- Closes the rear of a lamp's tubular body and houses its push switch. Unscrewed by hand to change the cell.
- Datum: the body's rear end face; plus is into the body.
- Body socket: mouth 19.3 mm, seal bore 18.4 mm from +0.9 to +3.3, M18 × 0.75 from +3.5 to +9.7. Outside diameter there 20.6 mm. Seal: O-ring 16.5 × 1.
- Switch board: 14.3 mm across, 1.6 mm thick, rear face at +2.9. A brass ring, M15 × 0.5 and 3 mm long, clamps it from the front and takes its current into this part.
- Behind the board, a switch surround of 13.2 mm diameter.
- Rubber button: 16.4 mm body with a 17.6 × 0.7 mm bead, its inner face at −0.7. A flute in its side, 2 mm wide and 0.9 mm deep, lets the cord out.
- A 0.8 mm wrist cord enters from the side and leaves past the button.
- Thumb load 50 N, passed on by the brass ring. Splashes.
- 100,000 a year.

This part carries current and two fine threads, so it is aluminium 6061 turned from tube, thread end first. It is anodised with the threads masked.

A plain ring 20.4 mm across and 4.8 mm long stays outside and stops on the body. The spigot has an 18.2 mm land with a 16.8 mm groove, which squeezes the O-ring by 20% in the 18.4 mm bore. A relief and 4.2 mm of thread follow.

Inside, a 13.4 mm bore clears the switch surround and leaves a 0.45 mm ledge under the board's rim. The brass ring's M15 thread opens from the front. The wall between that thread and the outer relief is 0.9 mm.

From the rear, a 16.6 mm recess takes the button. A 17.6 mm groove at its floor, 0.9 mm wide, holds the bead. The cord's 1.5 mm hole is drilled before the recess is bored, so the boring tool removes its burr.

CAD program (FreeCAD, mm):

```python
"""Tail cap. z runs from its outer end face toward the body, whose rear end face, the brief's datum, is at z = 4.8."""

import FreeCAD as App
import Part
from FreeCAD import Vector

edge = 0.3
thread_d = 18
thread_len = 4.2
relief_w = 1.5
lead_in = 0.5
gland_d = 16.8
gland_at = 0.9
gland_w = 1.3
pilot_d = 18.2
pilot_len = 2.8
stud_len = relief_w + thread_len
spigot_len = pilot_len + stud_len
stud = [(gland_d, 0), (gland_d, relief_w), (thread_d, relief_w), (thread_d, stud_len - lead_in), (thread_d - 2 * lead_in, stud_len)]
spigot = [(pilot_d, 0), (pilot_d, gland_at), (gland_d, gland_at), (gland_d, gland_at + gland_w), (pilot_d, gland_at + gland_w),
          (pilot_d, pilot_len), *[(d, pilot_len + z) for d, z in stud]]
seat_d = 14.5
room_d = 13.4
switch_seat_depth = 5.6
ring_run_out = 1.1
ring_d = 15
cap_d, cap_ring, cap_round = 20.4, 4.8, 0.6
cap_len = cap_ring + spigot_len
strap_d, strap_at, recess_d = 1.5, 2.1, 16.6  # a wrist strap's thin cord goes in at the side, and out through the button's flute, inside the rim
recess_depth, bead_groove_w = 4.1, 0.9
bead_d = 17.6


def section(*corners):
    """Half a round piece's section from its corners: (diameter, z)."""
    points = [Vector(d / 2, 0, z) for d, z in corners]
    return Part.Face(Part.makePolygon(points + points[:1]))


def board_seat(mouth, way, depth):
    """The thread for a contact ring and the seat for its board, from a mouth at z toward way (1 or -1)."""
    end = depth - ring_run_out
    steps = [(0, 0), (ring_d + edge, 0), (ring_d, edge / 2), (ring_d, end), (seat_d, end), (seat_d, depth), (0, depth)]
    return section(*[(d, mouth + way * z) for d, z in steps])


origin, axis = Vector(0, 0, 0), Vector(0, 0, 1)

cap = section((room_d, 0), (cap_d, 0), (cap_d, cap_ring - edge / 2), (cap_d - edge, cap_ring),
              *[(d, cap_ring + z) for d, z in spigot], (room_d, cap_len)).revolve(origin, axis, 360)
rim = [e for e in cap.Edges
       if isinstance(e.Curve, Part.Circle) and abs(e.Curve.Center.z) < 1e-6 and abs(e.Curve.Radius - cap_d / 2) < 1e-6]
cap = cap.makeFillet(cap_round, rim)

cap = cap.cut(board_seat(cap_len, -1, switch_seat_depth).revolve(origin, axis, 360))
cap = cap.cut(Part.makeCylinder(recess_d / 2, recess_depth))
cap = cap.cut(Part.makeCone(recess_d / 2 + edge, recess_d / 2, edge))
cap = cap.cut(Part.makeCylinder(bead_d / 2, bead_groove_w, Vector(0, 0, recess_depth - bead_groove_w)))
cap = cap.cut(Part.makeCylinder(strap_d / 2, cap_d, Vector(0, 0, strap_at), Vector(1, 0, 0)))

result = cap.removeSplitter()
Part.show(result)
```
